- Shows a robot's fleet number, so that staff can tell one of many from across a warehouse.
- It is printed with four dark digits, 40 mm high and 96 mm wide together.
- It sits on a green plastic cover that bulges outward about an upright axis, with a radius of 2,400 mm.
- Clear field on the cover: 200 mm wide and 76 mm high, centred on the plate.
- The cover must not be drilled.
- Each robot has its own number; 400 plates a year.
- 5 to 40 °C, wiped with mild cleaner.

Every plate differs in its print but not in its shape, so I want a process without a tool: white ABS sheet, 1 mm thick, cut by laser. White sets off dark digits against the green cover.

The digits take 96 × 40 mm. A plate of 113 × 60 mm leaves a margin of 8.5 mm at the sides and 10 mm above and below, and sits well inside the field. The corners are rounded 5 mm so that a cleaning cloth does not catch and lift them.

It is held by adhesive. On a radius of 2,400 mm a flat plate would stand off by 56.5² / (2 × 2,400) = 0.67 mm at its ends, and the adhesive there must hold it down. That takes little: the section has 60 × 1³ / 12 = 5 mm⁴, and with 2,300 MPa for ABS each end needs 3 × 2,300 × 5 × 0.67 / 56.5³ = 0.13 N, far less than would peel an adhesive film 60 mm wide. So the plate is cut and printed flat, and bends to the cover as it is pressed on. To crown it beforehand would take heat and a form, which is a tool, because so slight a bend springs back when cold.

CAD program (build123d, mm):

```python
"""Number plate, drawn as it lies on the cover; it is cut flat."""

from build123d import *

RIGHT = (1, 0, 0)
BACK = (0, 1, 0)
UP = (0, 0, 1)
DOWN = (0, 0, -1)
CROWN_R = 2400
NUMBER_PLATE = (113, 60)
FILM = 1
PLATE_CORNER = 5


def at(x, y, z, way=UP, across=None):
    """A place whose z axis points along way."""
    return Plane((x, y, z), x_dir=across or (BACK if way[0] else RIGHT), z_dir=way).location


def rod(d, low, high, places=(Pos(),), mode=Mode.ADD):
    with Locations(*[place * Pos(0, 0, (low + high) / 2) for place in places]):
        Cylinder(d / 2, abs(high - low), mode=mode)


size = NUMBER_PLATE
radius = PLATE_CORNER
crown = CROWN_R

with BuildPart() as part:
    with BuildSketch(Plane.XY.offset(-30)):
        RectangleRounded(*size, radius)
    extrude(amount=40)
    rod(2 * (crown + FILM), -size[1], size[1], [at(0, 0, -crown, BACK, DOWN)], Mode.INTERSECT)
    rod(2 * crown, -size[1], size[1], [at(0, 0, -crown, BACK, DOWN)], Mode.SUBTRACT)

result = part.part
```
